- The turning output of a robot joint: it links the gear and the main bearing's inner ring to the next arm section. 200 a year.
- Datum: the joint's axis, and the mouth of the next section's socket as z = 0, positive toward the gear.
- Socket: 84 mm bore, 11 mm deep, with eight countersunk radial M4 screws at z = -6, the first at 22.5°.
- Fixed ring: from z = -1.5 to 2.5, bore 48.6 mm. Grease must not pass between it and the flange; a 1.5 mm cord seal is available.
- Bearing: 40 mm bore, from z = 2.5 to 12.5. A clamp ring fills the last 3 mm of its bore and must press on the inner ring.
- Eight M5 screws on a 24 mm circle hold clamp and gear, and reach 8.2 mm past the clamp's end.
- A tube with a 16 mm pilot enters from the gear side. Cables pass through it.
- Peak torque 107 N m.

By friction at 0.15, eight screws at 12 mm radius each need 107/(8 × 0.012 × 0.15) = 7.4 kN. That is a lot for M5 threads in soft aluminium, so the flange is 7075-T6, turned in two set-ups and anodised.

A 40 mm hub carries the bearing against a 48 mm shoulder. The hub is faced 0.02 mm short of the clamp ring, so the clamp bites on the bearing and not on the hub. A groove 46 mm in diameter in the shoulder holds the cord, which the fixed ring squeezes by 0.2 mm.

The rim is 83.9 mm across and 9 mm thick, and stays 0.5 mm clear of the fixed ring. Its radial M4 threads are 8.4 mm deep. A 60 mm dish, 5 mm deep, saves weight and leaves the rim 12 mm wide for them. The M5 threads end blind above the dish, so no grease creeps out along the screws.

The model, in CadQuery:

```python
"""Large output flange."""

import cadquery as cq

PITCH = {4: 0.7, 5: 0.8}
SPIGOT_PLAY = 0.1  # off the arm's spigots; their countersunk radial screws take it up
SOCKET = 11
RADIAL_Z = -6
JOINT_GAP = 0.5
CLAMP_Z = -1.5
BEARING_Z = 2.5
HUB_SHORT = 0.02  # the hub is faced so much shorter than the ring and clamp that it gets, so that the inner clamp bites
WASHER_T = 1.5

spigot, shoulder, ring_t = 84, 8, 3
radial = (4, 8, 22.5)  # thread, count, first angle
bearing = (40, 65, 10)
bore, boss_t, boss_pcd, boss_n = 16, 4.3, 24, 8
thread, screw = 5, 20

neck = bearing[0] + shoulder
hub_z = BEARING_Z + bearing[2] - ring_t
seal_z = (CLAMP_Z + BEARING_Z) / 2 - 0.1


def tapped(m, depth):
    """A thread, plain at its major diameter; it is drilled three pitches deeper."""
    core, end = m - PITCH[m], depth + 3 * PITCH[m]
    return (
        cq.Workplane("XZ")
        .polyline([(0, 0.3), (m / 2, 0.3), (m / 2, -depth), (core / 2, -depth), (core / 2, -end), (0, -end - 0.3 * core)])
        .close()
        .revolve(360, (0, 0), (0, 1))
    )


back, hub, groove, dish, end = CLAMP_Z - JOINT_GAP, bearing[0] / 2, neck / 2 - 1, spigot / 2 - 12, hub_z - HUB_SHORT
rim = (spigot - SPIGOT_PLAY) / 2
floor = 5 - SOCKET

# The half section (radius, z), with its chamfers
flange = (
    cq.Workplane("XZ")
    .polyline([
        (dish, -SOCKET + 0.5), (dish + 0.5, -SOCKET),
        (rim - 0.6, -SOCKET), (rim, -SOCKET + 0.6),
        (rim, back - 0.3), (rim - 0.3, back),
        (neck / 2, back),
        (neck / 2, seal_z - 1), (groove, seal_z - 1), (groove, seal_z + 1), (neck / 2, seal_z + 1),
        (neck / 2, BEARING_Z), (hub, BEARING_Z),
        (hub, end - 0.5), (hub - 0.5, end),
        (bore / 2 + 0.3, end), (bore / 2, end - 0.3),
        (bore / 2, floor + 1.5), (bore / 2 + 1.5, floor),
        (dish, floor),
    ])
    .close()
    .revolve(360, (0, 0), (0, 1))
)

boss_hole = tapped(thread, screw - 2 * ring_t - boss_t - WASHER_T + 1.5 * PITCH[thread]).val()
flange = flange.cut(
    cq.Workplane("XY", origin=(0, 0, end))
    .polarArray(boss_pcd / 2, 0, 360, boss_n)
    .eachpoint(lambda loc: boss_hole.moved(loc))
)

radial_hole = tapped(radial[0], 8.4).rotate((0, 0, 0), (0, 1, 0), 90).translate((spigot / 2, 0, RADIAL_Z))
for k in range(radial[1]):
    flange = flange.cut(radial_hole.rotate((0, 0, 0), (0, 0, 1), radial[2] + k * 360 / radial[1]))

result = flange
```
